This ring clamps the edge of three thin foils in a gas valve and guides the plug that presses on them. Take its clamping face as datum. Below, a round bead on a 25 mm circle, bedded in 0.2 mm wide, pushes up through the foils with 10 kN. Above, a washer with a 16.5 mm bore bears down at 4.5 mm; over it is a recess 17 mm wide that ends at 10.8 mm. The chamber is 26.1 mm wide.

The plug is 11.94 mm across and 9 mm long, and its tip moves between 0.35 and 1.10 mm. When open, the foils dome up to 1.1 mm at the centre. Any gas that leaks past them must get out through a 1.2 mm hole in the chamber wall at 2.7 mm, however the ring is turned when it is dropped in. 3,000 a year.

The bead decides the material: 10,000 / (π × 25 × 0.2) = 640 MPa under the foils would dent annealed stainless. I use 17-4PH, turned soft and aged to H900, then grind the clamp faces and the guide bore.

The flat clamping face is narrow, starting at 24.5 mm. Inside it the underside rises as a cone to 1.4 mm, which clears the open domes. The 4.5 mm rim passes the load up to the washer.

A collar 16 mm across goes up through the washer to 10 mm, 0.8 mm short of the recess's end. That gives the 12 mm bore 6 mm of guiding length for a plug that moves only 0.75 mm.

For leaks, a 1.2 mm cross hole runs from a 13 mm pocket round the plug to a groove 1.5 mm wide and 0.5 mm deep round the rim. The groove joins it to the wall's hole at any angle.

CAD program (CadQuery, mm):

```python
"""Button holder."""

import cadquery as cq

BREAK, FINE_BREAK = 0.3, 0.15  # broken edges
VENT_D = 1.2  # cross hole, as wide as the hole in the chamber wall
RIM_D = 26
BUTTON_BORE = 12
CLAMP_H, CLAMP_RISE, GUIDE_D, GUIDE_H = 4.5, 1.4, 16, 10
CLAMP_BORE, POCKET_D, POCKET_H = 24.5, 13, 3.7
CLAMP_VENT_H, VENT_RING_D, VENT_RING_W = 2.7, 25, 1.5  # a groove joins the vent to the chamber wall's hole at any angle

CLAMP_INSIDE = [
    (CLAMP_BORE / 2, 0),
    (POCKET_D / 2, CLAMP_RISE),
    (POCKET_D / 2, POCKET_H),
    (BUTTON_BORE / 2, POCKET_H),
    (BUTTON_BORE / 2, GUIDE_H - BREAK),
    (BUTTON_BORE / 2 + BREAK, GUIDE_H),
]
CLAMP_OUTSIDE = [
    (GUIDE_D / 2 - BREAK, GUIDE_H),
    (GUIDE_D / 2, GUIDE_H - BREAK),
    (GUIDE_D / 2, CLAMP_H),
    (RIM_D / 2 - BREAK, CLAMP_H),
    (RIM_D / 2, CLAMP_H - BREAK),
    (RIM_D / 2, FINE_BREAK),
    (RIM_D / 2 - FINE_BREAK, 0),
]

holder = (
    cq.Workplane("XZ")
    .polyline(CLAMP_INSIDE + CLAMP_OUTSIDE)
    .close()
    .revolve(360, (0, 0), (0, 1))
)

vent_ring = (
    cq.Workplane("XY", origin=(0, 0, CLAMP_VENT_H - VENT_RING_W / 2))
    .circle(RIM_D / 2)
    .circle(VENT_RING_D / 2)
    .extrude(VENT_RING_W)
)

# vents the diaphragms' back
vent = cq.Workplane("XZ", origin=(0, 0, CLAMP_VENT_H)).circle(VENT_D / 2).extrude(-RIM_D)

result = holder.cut(vent_ring).cut(vent)
```
